- Closes the floor or the roof of a short air duct, through which fans draw outside air into a rack of power modules.
- Datum: the rack's front face.
- The duct's two side walls stand 232 apart over their outer faces and reach 108 out from the datum. Each starts at a flange 2 thick that lies behind the datum. The plate lies across the ends of these walls.
- The duct passes through a cabinet opening 236 wide, with 10 mm of room above and below the walls' ends. The whole rack is pushed in through that opening.
- Load: only the fans' suction.
- Filtered but damp outside air, -25 to 45 °C.
- 1600 pieces a year, two per cabinet.

Air that slips past this duct doesn't cool the modules, so the plate has to cover the walls and flanges completely. It measures 232 x 110: flush with the walls' outer faces, and 2 longer than the duct, to cover the flanges' thickness as well.

I leave it flat. Side flanges turned outward would have only 2 mm to each side of the opening and could catch when the rack is pushed in. At 2 mm thick, the plate keeps 8 of the 10 mm of room above or below it, and suction won't make so short a panel drum.

Galvanised sheet stands damp air without paint. A laser cuts the rectangle, and the plate is welded to the walls. Welding burns the zinc off along the seams, so they get zinc-rich paint afterwards, inside and out.

CAD program (OpenSCAD, mm):

```openscad
// Intake plate. Floor or roof of the intake duct.

$fn = 96;

T = 2;  // sheet thickness
HALF = 400;
RETURN = 25;
TUBE = 40;
POST_Y = 255;
POST_FACE = POST_Y + TUBE / 2;
JAMB_Y = HALF - RETURN;
VENT_OPENING = [236, 1350];
AIR_DUCT = [VENT_OPENING[0] - 4, JAMB_Y + 10];
RACK_FACE = -POST_FACE - T;

INTAKE_L = AIR_DUCT[1] + RACK_FACE;

translate([-AIR_DUCT[0] / 2, -INTAKE_L, 0])
    cube([AIR_DUCT[0], INTAKE_L + T, T]);
```
